This piece joins a toy robot's head rigidly to its body and hides the gap between them. Datum: the middle of the shoulder line, y forward, z up.

- The body offers a flat saddle at z 25.3, 52 mm wide, with a round opening of 22.3 mm.
- The head has an opening of the same size. Its underside begins at about z 31.
- Both head and body are split into front and back shells, which close round this piece with 3.4 mm pegs along y. The pegs' tips lie 8 mm from the axis, and the ribs behind them start at 11.4 mm.
- Body pegs: front and back at z 19. Head pegs: front and back at z 35.5, and a second at the back at z 44.
- Four wires of 1.1 mm pass from body to head.
- The head must neither turn nor nod. Colour grey, unpainted.
- Yearly need: 100,000.

The pegs come from shells that close from front and back, so a plain tube with cross holes is enough to lock head and body together. Its 22 mm diameter fits the 22.3 mm openings, and it runs from z 14.5 to 48.5, 4.5 mm past the centres of the outermost holes.

The holes are 3.55 mm, which gives the pegs 0.15 mm of play. The front and back head pegs at z 35.5 stop the head from turning and nodding; the second rear peg, 8.5 mm higher, stops it from tilting sideways about those two. The bore tapers from 18.6 to about 17.9 mm, so the wires pass easily beside the peg tips.

A plate of 51.7 × 41 mm lies on the saddle and covers the gap. It tops out at z 30, just under the head, and its upper edge is rounded. I hollow it from below to a 1.5 mm top, close to the tube's wall, to avoid sink marks.

It is moulded in grey ABS. The mould opens along the tube, with a side core for the cross holes.

CAD program (CadQuery, mm):

```python
"""Neck collar. About the middle of the shoulder line."""

import math
import cadquery as cq

DRAFT = 3
PLAY = 0.15
NECK_D, NECK_PEG_D, NECK_PEGS = 22, 3.4, (19, 35.5, 44)  # pegs above the shoulder line
SADDLE_HALF, SADDLE_Z = 26, 25.3
COLLAR_Y, COLLAR_TOP = (-22, 19), 30


def slab(top, inset, edge):
    """A drafted outline, its far edge rounded."""
    width = 2 * (SADDLE_HALF - PLAY - inset)
    depth = COLLAR_Y[1] - COLLAR_Y[0] - 2 * inset
    outline = cq.Sketch().rect(width, depth).vertices().fillet(6 - inset)
    return (
        cq.Workplane("XY", origin=(0, sum(COLLAR_Y) / 2, SADDLE_Z))
        .placeSketch(outline)
        .extrude(top - SADDLE_Z, taper=DRAFT)
        .faces(">Z")
        .edges()
        .fillet(edge)
    )


def turned(profile):
    """A revolved profile of (radius, height) corners."""
    return cq.Workplane("XZ").polyline(profile).close().revolve(360, (0, 0, 0), (0, 1, 0))


low, high, r = NECK_PEGS[0] - 4.5, NECK_PEGS[-1] + 4.5, NECK_D / 2

neck = turned([
    (0, low), (r - 0.6, low), (r - 0.17, low + 0.5), (r, COLLAR_TOP - 1),
    (r - 0.19, high - 0.5), (r - 0.6, high), (0, high),
])

bore_r = (NECK_D - 3.4) / 2
bore = turned([
    (0, low), (bore_r, low),
    (bore_r - (high - low) * math.tan(math.radians(0.6)), high), (0, high),
])

collar_holes = (
    cq.Workplane("XZ")
    .pushPoints([(0, z) for z in NECK_PEGS])
    .circle((NECK_PEG_D + PLAY) / 2)
    .extrude(60, both=True)
)

collar_room = slab(COLLAR_TOP - 1.5, 1.5, 1.4)

result = (
    slab(COLLAR_TOP, 0, 2.8)
    .cut(collar_room)
    .union(neck)
    .cut(bore)
    .cut(collar_holes)
)
```
